The palm presses on this outer cover each time the lotion pump is used. Heights are from its lower rim.

- It fits over a plastic insert and is held by a band on it, 25.8 mm across, from +16.5 to +20.5 mm. The band should be squeezed by about 0.15 mm a side. No glue is used.
- The insert needs at least 23 mm of inside height on the axis. Its top can be shaped to bear on the cover.
- A 5.5 mm spout leaves the insert level at +18.5 mm, on one side only. It is pushed in from outside after the cover is on.
- A fixed steel collar lies below. When the head is fully pressed, the collar's step is 2.3 mm under the rim.
- Load: up to 150 N from the palm.
- It must feel like brushed metal, be comfortable to press, and neither rust nor peel in a wet bathroom.
- 200,000 a year.

A plated plastic cover could wear through under the palm, so the cover is stainless 304. At this quantity a cup drawn from 0.5 mm sheet costs far less metal than a head turned from bar.

The cup is 26.5 mm outside and 25.5 mm inside, which squeezes the insert's band by the 0.15 mm a side asked for. Two draws form it. It is 27 mm high, with a shallow dome of 30 mm radius and a 1.5 mm rounded edge, so the palm meets no corner. Inside, the dome leaves 26.5 mm of height on the axis. The insert can bear on the dome from below, so the thin sheet need not carry 150 N alone.

A 5.6 mm hole for the spout is punched through one wall after drawing, since drawing would distort it. Its upper edge is at +21.3 mm, on the straight wall and more than 1 mm below the rounded edge. The spout passes with 0.05 mm a side.

CAD program (CadQuery, mm):

```python
"""Head shell. Origin: the middle of the rim."""

import math

import cadquery as cq

SHEET = 0.5  # drawn shells
HEAD_D = 26.5
HEAD_H = 27
DOME_R = 30
HEAD_R = 1.5
SPOUT_UP = 18.5
SPOUT_HOLE = 5.6


def dome_section(radius, inset):
    """Half section of the head, its dome set in from the outer face."""
    dome_z = HEAD_H - DOME_R
    # centre of the corner round, from the middle of the dome's sphere
    corner_x = radius - (HEAD_R - inset)
    corner_z = math.sqrt((DOME_R - HEAD_R) ** 2 - corner_x**2)
    reach = (DOME_R - inset) / (DOME_R - HEAD_R)
    return (
        cq.Workplane("XZ")
        .lineTo(radius, 0)
        .lineTo(radius, dome_z + corner_z)
        .tangentArcPoint((corner_x * reach, dome_z + corner_z * reach), relative=False)
        .tangentArcPoint((0, HEAD_H - inset), relative=False)
        .close()
    )


outer = dome_section(HEAD_D / 2, 0).revolve(360, (0, 0), (0, 1))
inner = dome_section(HEAD_D / 2 - SHEET, SHEET).revolve(360, (0, 0), (0, 1))
spout_hole = (
    cq.Workplane("YZ", origin=(0, 0, SPOUT_UP))
    .circle(SPOUT_HOLE / 2)
    .extrude(-HEAD_D)
)

shell = outer.cut(inner).cut(spout_hole)

result = shell
```
